This is the body of a double-sided bench rack. Sample tubes stand 8 by 12 in whichever face is up.

- One face takes 0.5 mL tubes: body 7.9 mm, rim 10, length 30.
- The other takes 1.5 and 2.0 mL tubes: body 10.8, rim 13, length 39 to 40.6, tip conical or round.
- Tubes stand 7 mm proud or more; spills stay in the wells.
- Shutting a cap puts 70 N on one tube.
- Gloved hands lift it, either way up: 8 mm of finger room, 50 N per grip.
- A 65 x 22 mm label needs a smooth front wall, centred 67 mm left of mid-length, lower edge 2.75 mm above the underside.
- Limits: 260 x 140 x 35 mm, 350 g.
- Exposure: -80 °C, steam at 121 °C, ethanol, bleach.
- 100,000 a year, from a tool without side-moving parts.

Wells set back to back would need nearly 50 mm of height, so the two arrays interleave, half a pitch apart, in 27.5 mm. A pitch of 17 x 14 mm leaves 1.4 mm webs between them and 1 mm between 13 mm rims.

Polypropylene stands the steam and cleaning agents and keeps the body to 315 g, though it is brittle when frozen. It is injection moulded with a straight pull, and the bores have 0.5 degree of draft. Small wells are 22 mm deep, so their tubes stand 8 mm proud. Large wells end in a conical seat that centres either tip.

Open flutes thin the back and right margins. Pockets behind the wall, open only in the large wells' face, thin the front and left ones, which keeps the front wall smooth for the label. End flanges, 9.5 mm out, leave 11 mm for fingers below and 13.5 mm above. The sprue's pad sits in a dimple in the small wells' face and is shaved flush, because that face is also a foot.

The model, in build123d:

```python
"""Rack."""

from math import radians, tan
from build123d import *

LENGTH, WIDTH, HEIGHT = 212, 121, 27.5
CORNER_R, EDGE_R = 4.5, 0.6
FLANGE_OUT, FLANGE_T = 9.5, 3
ROOT_BLEND = 1  # chamfer on both sides of each flange's root
PARTING = 11  # the mould splits under the flanges
DRAFT = 0.5  # degrees, on walls and bores
COLUMNS, ROWS = 12, 8
PITCH_X, PITCH_Y = 17, 14
SHIFT_X, SHIFT_Y = PITCH_X / 4, PITCH_Y / 4
END_ROW = (ROWS - 1) * PITCH_Y / 2
LEAD_IN = 0.5
FLOOR, FLOOR_R = 1.2, 0.8  # under the middle of a large well; radius round the end of each well, pocket and flute
SMALL_D = 8.3  # tube 0.5 hole: narrows to 8.1 where the tube's shank ends
SMALL_DEPTH = 22  # a 30 mm tube stands 8 proud
LARGE_D = 11.4  # tube 1.5 hole (11.0 to 11.6), takes 2.0 mL tubes too
LARGE_DEPTH = HEIGHT - FLOOR  # a 39 mm tube stands over 12 proud
SEAT_D, SEAT_FLAT_D, SEAT_SLOPE = 7.5, 1, 35  # a cone in the floor centres the large tube's tip, so the 13 mm rims stay apart
SEAT_DEPTH = (SEAT_D - SEAT_FLAT_D) / 2 * tan(radians(SEAT_SLOPE))
POCKET_WALL, POCKET_CORNER_R = 1.5, 1.2
FRONT_POCKET_R, FRONT_POCKET_DEPTH = 2.4, 23  # the radius of a pocket is that of the circle inside it
LEFT_POCKET_R, LEFT_POCKET_DEPTH = 1.7, PARTING + FLANGE_T + ROOT_BLEND  # up through the flange's root
FLUTE_W, FLUTE_DEPTH, FLUTE_R, FLUTE_H = 8, 5, 3, HEIGHT - 2
CORNER_FLUTE_DEPTH, CORNER_FLUTE_SHIFT = 8, 1.5  # in the two corners that have no well
FLUTE_OUT, FLUTE_DRAFT = 3, 3  # their steel passes through the right flange's root and shuts on the other half
MARK_R, MARK_DEPTH, MARK_TAPER, MARK_X = 2, 0.3, 20, -100
CORNER_CUT, CORNER_CUT_SLOPE = 9, 30  # a bevel marks the large wells' A1 and thins that corner
DIMPLE_D, DIMPLE_DEPTH, DIMPLE_TAPER = 10.5, 0.5, 45
PAD_D = 5.5  # the cut face sinks a little as it cools, and is drawn flat


def well(d, depth, seat=False):
    """A drafted well along +z from its mouth at the origin, with a lead-in and a radius round its floor."""
    mouth_r = d / 2 + LEAD_IN
    floor = depth - SEAT_DEPTH if seat else depth
    with BuildPart() as hole:
        with BuildSketch():
            Circle(mouth_r)
        extrude(amount=LEAD_IN, taper=45)
        extrude(hole.faces().sort_by(Axis.Z)[-1], amount=floor - LEAD_IN, taper=DRAFT)
        fillet(hole.edges().group_by(Axis.Z)[-1], FLOOR_R)
        if seat:
            with Locations((0, 0, floor + SEAT_DEPTH / 2)):
                Cone(SEAT_D / 2, SEAT_FLAT_D / 2, SEAT_DEPTH)
    return hole.part


def pocket(r, depth):
    """The room of one pocket, rising along +z behind a wall that looks toward -y."""
    with BuildPart() as room:
        with BuildSketch() as mouth:
            with Locations((0, POCKET_WALL + r)):
                RegularPolygon(r, 3, major_radius=False, rotation=90)
            fillet(mouth.vertices(), POCKET_CORNER_R)
        extrude(amount=depth)
        draft(room.faces().filter_by(Axis.Z, reverse=True), Plane.XY, DRAFT)
        fillet(room.edges().group_by(Axis.Z)[-1], FLOOR_R)
    return room.part


def flute(depth):
    """The room of one flute, rising along +z in a wall that looks toward +y."""
    with BuildPart() as room:
        with BuildSketch(), Locations((0, FLUTE_OUT)):
            RectangleRounded(FLUTE_W, depth + FLUTE_OUT, FLUTE_R, align=(Align.CENTER, Align.MAX))
        extrude(amount=FLUTE_H)
        draft(room.faces().filter_by(Axis.Z, reverse=True), Plane.XY, FLUTE_DRAFT)
        fillet(room.edges().group_by(Axis.Z)[-1], FLOOR_R)
    return room.part


def flutes():
    """One flute beyond each column and each row of large wells."""
    plain, corner = flute(FLUTE_DEPTH), flute(CORNER_FLUTE_DEPTH)
    back = Pos(-SHIFT_X, WIDTH / 2) * GridLocations(PITCH_X, 0, COLUMNS, 1)
    right = Pos(LENGTH / 2, -SHIFT_Y) * GridLocations(0, PITCH_Y, 1, ROWS)
    with BuildPart() as rooms:
        with Locations(back[1:]):
            add(plain)
        with Locations(right[1:]):
            add(plain, rotation=(0, 0, -90))
        with Locations(back[0] * Pos(X=-CORNER_FLUTE_SHIFT), right[0] * Pos(Y=-CORNER_FLUTE_SHIFT) * Rot(Z=-90)):
            add(corner)
    return rooms.part


small_well = well(SMALL_D, SMALL_DEPTH)
large_well = well(LARGE_D, LARGE_DEPTH, seat=True)
front_pocket = pocket(FRONT_POCKET_R, FRONT_POCKET_DEPTH)
left_pocket = pocket(LEFT_POCKET_R, LEFT_POCKET_DEPTH)
with BuildPart() as rack:
    # Block, drafted both ways from the parting line
    with BuildSketch(Plane.XY.offset(PARTING)) as outline:
        RectangleRounded(LENGTH, WIDTH, CORNER_R)
    extrude(amount=HEIGHT - PARTING, taper=DRAFT)
    extrude(outline.sketch, amount=-PARTING, taper=DRAFT)
    levels = rack.edges().group_by(Axis.Z)
    fillet(levels[0] + levels[-1], EDGE_R)

    # Flanges
    with BuildSketch(Plane.XY.offset(PARTING)):
        RectangleRounded(LENGTH + 2 * FLANGE_OUT, WIDTH, CORNER_R)
    extrude(amount=FLANGE_T, taper=DRAFT)

    # Root chamfers, which run out in the block's corners
    for z, way in ((PARTING + FLANGE_T, 1), (PARTING, -1)):
        with BuildSketch(Plane.XY.offset(z)):
            RectangleRounded(LENGTH + 2 * ROOT_BLEND, WIDTH - ROOT_BLEND, CORNER_R)
        extrude(amount=way * 2 * ROOT_BLEND, taper=45)

    # Flutes and pockets
    add(flutes(), mode=Mode.SUBTRACT)
    with Locations((-SHIFT_X, -WIDTH / 2)), GridLocations(PITCH_X, 0, COLUMNS - 1, 1):
        add(front_pocket, mode=Mode.SUBTRACT)
    with Locations((-LENGTH / 2, -SHIFT_Y)), GridLocations(0, PITCH_Y, 1, ROWS - 1):
        add(left_pocket, rotation=(0, 0, -90), mode=Mode.SUBTRACT)

    # Gate dimple and pad
    with BuildSketch(Plane.XY.offset(HEIGHT)), Locations((SHIFT_X, SHIFT_Y)):
        Circle(DIMPLE_D / 2)
    extrude(amount=-DIMPLE_DEPTH, taper=DIMPLE_TAPER, mode=Mode.SUBTRACT)
    with BuildSketch(Plane.XY.offset(HEIGHT)), Locations((SHIFT_X, SHIFT_Y)):
        Circle(PAD_D / 2)
    extrude(amount=-DIMPLE_DEPTH, taper=-DIMPLE_TAPER)

    # A1 marks: a pointer on top, a bevelled corner underneath
    with BuildSketch(Plane.XY.offset(HEIGHT)), Locations((MARK_X, END_ROW + SHIFT_Y)):
        RegularPolygon(MARK_R, 3)
    extrude(amount=-MARK_DEPTH, taper=MARK_TAPER, mode=Mode.SUBTRACT)
    with BuildSketch(), Locations((LENGTH / 2, WIDTH / 2)):
        RegularPolygon(CORNER_CUT, 4)
    extrude(amount=CORNER_CUT, taper=CORNER_CUT_SLOPE, mode=Mode.SUBTRACT)

    # Wells
    with Locations((SHIFT_X, SHIFT_Y, HEIGHT)), GridLocations(PITCH_X, PITCH_Y, COLUMNS, ROWS):
        add(small_well, rotation=(180, 0, 0), mode=Mode.SUBTRACT)
    with Locations((-SHIFT_X, -SHIFT_Y)), GridLocations(PITCH_X, PITCH_Y, COLUMNS, ROWS):
        add(large_well, mode=Mode.SUBTRACT)

result = rack.part
```
